- A window on top of a sealed transformer: the oil level must be readable from outside, without opening anything.
- It screws into a steel boss, 38 across, with an M30 x 1.5 inside thread, 14 long. Datum: the boss's top face.
- A flat rubber ring, 32 to 38 across, lies on that face and is squeezed from 2 to 1.6.
- Inside, a red marker, 20 across, rides on a float rod. Its top stands 22 above the datum when the tank is full, 10 at the least level, and 2 when too much oil is lost. The full and the least level each need a mark.
- Hot mineral oil to 100 °C, 35 kPa inside, 28 kPa of vacuum in deep frost.
- Sun, rain, -25 to 40 °C, for 25 years.
- Fitted with a spanner.
- 1,000 a year.

The window has to be clear and still stiff in oil at 100 °C, where acrylic softens. PSU is clear and keeps its strength there, but sun yellows bare PSU and makes it brittle within a few years, far short of the 25. So the window is moulded in a UV-stabilised clear polyamide of the PA 12 type, which is also stiff at 100 °C and stands weather far better. How that ages in 25 years of sun and hot oil has to be tested. Moulding makes window, thread and spanner hexagon in one piece.

The bore tapers from 24 to 22, so the 20 mm marker runs free. Two grooves round the outside, 0.8 wide and turned after moulding, mark 10 and 22 above the boss and leave 2 of wall. At the lowest level the marker has sunk behind the flange, so no red above the flange means too little oil.

The hexagon, 43 across flats, hangs down 5 as a skirt. It covers the rubber ring and the boss's edge, and so keeps rain off the seal. Inside, the skirt is round: the mould's core, which forms the thread, can then unscrew while the hexagon holds the part still. A radius of 0.8 eases the corner where the thread meets the flange. Standard spanners go from 41 to 46, so the hexagon takes an adjustable one.

CAD program (FreeCAD, mm):

```python
"""Gauge dome, of UV-stabilised clear polyamide (PA 12 type). z = 0 is the face that presses on the rubber ring, 1.6 above the boss's top face."""

import math

import FreeCAD as App
import Part
from FreeCAD import Vector

MOULD_R = 1
TICK_DEPTH = 0.3
PORT_D = 30
PORT_SEAL_D = 38
DOME_D, DOME_H, DOME_WALL, DOME_AF, DOME_FLANGE, DOME_SKIRT, DOME_THREAD_L = 29, 47, 3, 43, 2.5, 5, 12
DOME_RECESS_D, DOME_DRAFT, DOME_ROOT_R = 39.4, 0.4, 0.8
LEVEL_MARK_ZS, LEVEL_MARK_W = (8, 20), 0.8  # lower edges of the grooves round the dome: least and full


def outline(points):
    """A closed outline through (u, v) or (u, v, corner radius)."""
    corners = [Vector(point[0], 0, point[1]) for point in points]
    edges = []
    here = corners[0]  # the first corner is always sharp
    for i in range(1, len(points)):
        corner = corners[i]
        if len(points[i]) == 3:
            radius = points[i][2]
            back = (corners[i - 1] - corner).normalize()
            ahead = (corners[(i + 1) % len(corners)] - corner).normalize()
            half = back.getAngle(ahead) / 2
            inward = (back + ahead).normalize()
            start = corner + back * (radius / math.tan(half))
            middle = corner + inward * (radius / math.sin(half) - radius)
            end = corner + ahead * (radius / math.tan(half))
            edges.append(Part.LineSegment(here, start).toShape())
            edges.append(Part.Arc(start, middle, end).toShape())
            here = end
        else:
            edges.append(Part.LineSegment(here, corner).toShape())
            here = corner
    edges.append(Part.LineSegment(here, corners[0]).toShape())
    return Part.Face(Part.Wire(edges))


def hexagon(across_flats, z):
    """A hexagonal wire with a corner on +x."""
    radius = across_flats / 2 / math.cos(math.radians(30))
    points = [
        Vector(radius * math.cos(math.radians(60 * i)), radius * math.sin(math.radians(60 * i)), z)
        for i in range(6)
    ]
    return Part.makePolygon(points + points[:1])


def tube(bore, outside, height):
    """A washer, ring or tube that stands on z = 0."""
    return Part.makeCylinder(outside / 2, height).cut(Part.makeCylinder(bore / 2, height))


def dome_moulding():
    """Its hexagon hangs down as a skirt round the seal. The skirt is round inside, so that the mould's core unscrews."""
    outer, inner = DOME_D / 2, DOME_D / 2 - DOME_WALL
    taper = math.tan(math.radians(1))
    dome = Part.makeLoft([
        hexagon(DOME_AF, -DOME_SKIRT),
        hexagon(DOME_AF - 2 * (DOME_SKIRT + DOME_FLANGE) * taper, DOME_FLANGE),
    ], True, True)
    recess_r = DOME_RECESS_D / 2
    dome = dome.cut(Part.makeCone(recess_r, recess_r - DOME_SKIRT * taper, DOME_SKIRT, Vector(0, 0, -DOME_SKIRT)))
    dome = dome.fuse(Part.makeCylinder(PORT_D / 2, DOME_THREAD_L, Vector(0, 0, -DOME_THREAD_L))).removeSplitter()
    roots = [e for e in dome.Edges if abs(e.CenterOfMass.z) < 1e-4]
    dome = dome.makeFillet(DOME_ROOT_R, roots)
    land = PORT_SEAL_D / 2
    dome = dome.fuse(outline([
        (0, 0), (land, 0), (land, DOME_FLANGE), (outer + DOME_DRAFT, DOME_FLANGE, MOULD_R), (outer - DOME_DRAFT, DOME_H, DOME_WALL + MOULD_R), (0, DOME_H),
    ]).revolve(Vector(0, 0, 0), Vector(0, 0, 1), 360)).removeSplitter()
    return dome.cut(outline([
        (0, -DOME_THREAD_L), (inner + 1.5 * DOME_DRAFT, -DOME_THREAD_L), (inner - DOME_DRAFT, DOME_H - DOME_WALL, MOULD_R), (0, DOME_H - DOME_WALL),
    ]).revolve(Vector(0, 0, 0), Vector(0, 0, 1), 360))


dome = dome_moulding()
for z in LEVEL_MARK_ZS:
    ring = tube(DOME_D - 2 * (DOME_DRAFT + TICK_DEPTH), DOME_AF, LEVEL_MARK_W)
    dome = dome.cut(ring.translated(Vector(0, 0, z)))

result = dome.removeSplitter()
Part.show(result)
```
